Two angular contact bearings in a motor's end frame must be clamped solid by their outer rings, because that clamping sets their preload. Please design the piece that does it.

Zero is the rear face of the outer ring, which is flat from 21.4 to 26 mm diameter. From there an M28 x 1 internal thread in the aluminium frame runs 5 mm rearward. The rotor turns 5.5 mm behind zero, so nothing may reach it. Inside, an 18 mm locknut, 4 mm long, turns with the shaft, and the inner ring is 15.1 mm across.

The bearings push rearward on your piece with up to 1,700 N, on top of the clamping. It is tightened from behind, before shaft and rotor go in, and stays put for life. Indoors, lightly greased; 2,000 a year.

The thread and the ring's face leave a narrow annulus, so this is a threaded ring, turned from free-cutting steel bar. Steel keeps its thread and key notches sharp under the tightening torque.

It is 5 mm long, the whole of the thread available, and stops 0.5 mm short of the rotor. With the end chamfers off, 3.8 mm of thread carries 1,700 N at about 1,700 / (π x 27 x 3.8 / 2) = 11 MPa in shear, before clamping.

The 20.5 mm bore clears the turning locknut by 1.25 mm all round, and the front face covers the outer ring without touching the inner. Since the ring sits fully inside its thread, it can't have a hexagon. Four 3 mm round notches in the bore take a peg key and leave the thread whole. Nothing in the ring's shape keeps it from working loose, which would lose the preload, so both threads are degreased and the ring is fitted with threadlocker. This goes on the ring's thread only, behind its first turn, to keep it clear of the bearings. The ring is blackened against rust.

The part in CadQuery (millimetres):

```python
"""Bearing retainer. z = 0 presses the outer rings; four notches take a peg key."""

import cadquery as cq

LEAD_IN = 0.5
RETAINER_THREAD = (28, 1)  # degreased, and fitted with threadlocker
RETAINER_BORE, RETAINER_T = 20.5, 5
RETAINER_NOTCH_D, RETAINER_NOTCH_AT = 3, 10


def half_section(points):
    """A turned piece's section from (diameter, z) corners."""
    return cq.Workplane("XZ").polyline([(d / 2, z) for d, z in points]).close()


d = RETAINER_THREAD[0]
retainer = (
    half_section([
        (RETAINER_BORE, 0),
        (d - 1.4, 0),
        (d, 0.7),
        (d, RETAINER_T - LEAD_IN),
        (d - 2 * LEAD_IN, RETAINER_T),
        (RETAINER_BORE, RETAINER_T),
    ])
    .revolve(360, (0, 0, 0), (0, 1, 0))
    .faces(">Z")
    .workplane(origin=(0, 0, 0))
    .polarArray(RETAINER_NOTCH_AT, 0, 360, 4)
    .hole(RETAINER_NOTCH_D)
)

result = retainer
```
